- Damps the swinging of the top section of a hanging soft arm. Two needed a year.
- Datum: arm axis. The section bends up to 30° in any direction.
- At each end it sits on a plastic spigot 48.5 mm across and 5 mm long, against a rim. The rims are 181 mm apart along the axis.
- Inside are three air muscles and nine discs. The discs reach 25 mm from the axis at three places and are cut back to 19 mm between them.
- Outside, 4 mm air hoses are wound round it, their centres 29 mm from the axis at the ends. A knitted cover is drawn over them.
- It must add little stiffness, and come off without taking the arm apart.

Soft foam loses energy each time it is bent and squeezed, and it hardly resists the muscles. A length of foam tube, 54 mm outside and 48 mm inside, is cut to 181 mm so that it fills the space between the rims.

The outside follows from the hoses: 29 mm less half a hose is 27 mm, so at the ends they touch the foam without denting it. The bore is slightly smaller than the spigots, and cable ties hold the ends there. The discs press 1 mm into the 3 mm wall, which keeps the foam in touch with the moving parts that it has to damp.

It is slit with a knife along the back and wrapped on once spine and muscles are in. To reach a muscle, the cover is rolled back, the hoses are taken off, the ties are cut and the sleeve is opened, while hubs and spine stay together.

The part in FreeCAD (millimetres):

```python
"""Upper sleeve. It is slit along the back with a knife, wrapped on once spine and muscles are in, and taped shut; the slit is drawn closed.

It is cut straight, and drawn bent by 4 degrees, as it hangs. The origin is on the arm axis in the middle of the hub above, 7 mm over the sleeve's top end, and the sleeve runs down from there, towards -z.
"""

import math
import FreeCAD as App
import Part
from FreeCAD import Vector

length = 195  # from hub to hub
bend = 4  # as it stands; plus swings the tip to the right
sleeve_d = 54
sleeve_bore = 48
STIFF = 28  # straight at each end, over the hub and the muscle fittings
RIM_Z = 7

arc = length - 2 * STIFF
radius = arc / math.radians(bend)
turn = math.radians(bend)

start = RIM_Z
end = length - RIM_Z
arc_end = length - STIFF

# straight, one arc, straight
arc_start = Vector(0, 0, -STIFF)
centre = Vector(radius, 0, -STIFF)
axis = Vector(0, -1, 0)
down = Vector(math.sin(turn), 0, -math.cos(turn))

rims = [Part.Wire(Part.makeCircle(d / 2, arc_start)) for d in (sleeve_d, sleeve_bore)]
ring = Part.makeFace(rims, "Part::FaceMakerBullseye")

top = ring.extrude(Vector(0, 0, STIFF - start))
middle = ring.revolve(centre, axis, bend)
bottom = ring.rotated(centre, axis, bend).extrude(down * (end - arc_end))

result = top.fuse([middle, bottom])
Part.show(result)
```
